Base plate of a soldering head; it joins the clamp on the robot's shaft to everything else on the head. Positions are (x, y) in mm from the robot shaft's axis.

- Above: a shaft clamp with a 24 mm spigot, 3 high, M4 screws on a 49 mm circle at 45° and every 90°, and a 4 mm dowel at (0, -24.5).
- Above: a camera bracket, M4 at (-33, 52) and (-33, 64), dowels at (-33, 43) and (-33, 73); a cable bracket, M4 at (-35, 95) and (-22, 95); an air valve 18 x 50 mm, M3 at (-4, 64) and (-4, 88).
- Below: a lamp bracket, M4 at (-28, 28) and (-28, 88); a slide's bracket, whose M5 screws come from above at (37, -3) and (50, -3), dowels at (18, -3) and (43.5, -3).
- Dowels are 4 x 12 mm and stand out by 4.
- The slide presses with up to 85 N at (32, -30).
- The camera bracket's upright begins at x = -72.5.
- Yearly need: 1,000.

The dowels fix the thickness. They are 12 mm long and stand out by 4, so 8 mm of plate holds them over their whole remaining length. The same 8 mm gives the M4 screws two diameters of thread, so nothing needs a nut.

Strength asks for less. The 85 N acts 44 mm from the axis, which is 3,700 N mm. A strip 70 mm wide would see 3,700 / (70 x 8² / 6) = 5 MPa.

The piece is flat, so it is cut by laser from 6061 plate; holes that carry a thread are drilled and tapped afterwards, the dowels' holes are drilled and reamed to a press fit, and the spigot's hole is bored to 24 H7. One arm, 58 mm wide, runs out to y = 104 under valve and brackets. The plate widens to x = 56 over the slide and ends at x = -42 on the camera's side. The slide's M5 holes are plain, 5.5 mm, because their threads are in the bracket below. The plate stays bare, so no fit needs masking.

The part in CadQuery (millimetres):

```python
"""Tool plate."""

import math
import cadquery as cq

CLEAR = {3: 3.4, 4: 4.5, 5: 5.5, 6: 6.6, 8: 9, 10: 10.5}


def circle_of(count, pcd, start=0, at=(0, 0)):
    return [polar(pcd / 2, start + k * 360 / count, at) for k in range(count)]


def polar(r, angle, at=(0, 0)):
    return at[0] + r * math.cos(math.radians(angle)), at[1] + r * math.sin(math.radians(angle))


def grid(xs, ys):
    return [(x, y) for x in xs for y in ys]


CLAMP_BOLTS = circle_of(4, 49, 45)
CLAMP_SPIGOT = 24
CLAMP_PIN = (0, 24.5)
PIN = 4
TOOL_T = 8
TOOL_OUTLINE = [(-42, -34), (20, -48), (56, -48), (56, 22), (16, 52), (16, 104), (-42, 104)]
CAMERA_FEET = grid([-33], (52, 64))
CAMERA_PINS = grid([-33], (43, 73))
STAY_Y = 95
STAY_FEET = grid((-35, -22), [STAY_Y])
LAMP_FEET = grid([-28], (28, 88))
VALVE_SCREWS = grid([-4], (64, 88))
SLIDE_BACK = -8
HANGER_T = 10
HANGER_BOLTS = grid((37, 50), [SLIDE_BACK + HANGER_T / 2])
HANGER_PINS = grid((18, 43.5), [SLIDE_BACK + HANGER_T / 2])

TOOL_PINS = [(-CLAMP_PIN[0], -CLAMP_PIN[1]), *CAMERA_PINS]  # stand up from the tool plate; the slide bracket's hang from it

result = (
    cq.Workplane("XY", origin=(0, 0, TOOL_T))
    .polyline(TOOL_OUTLINE).close()
    .extrude(-TOOL_T)
    .edges("|Z").fillet(4)
    .pushPoints([(0, 0)]).hole(CLAMP_SPIGOT)
    .pushPoints(CLAMP_BOLTS + CAMERA_FEET + LAMP_FEET + STAY_FEET).hole(4)
    .pushPoints(VALVE_SCREWS).hole(3)
    .pushPoints(HANGER_BOLTS).hole(CLEAR[5])
    .pushPoints(TOOL_PINS + HANGER_PINS).hole(PIN)
)
```
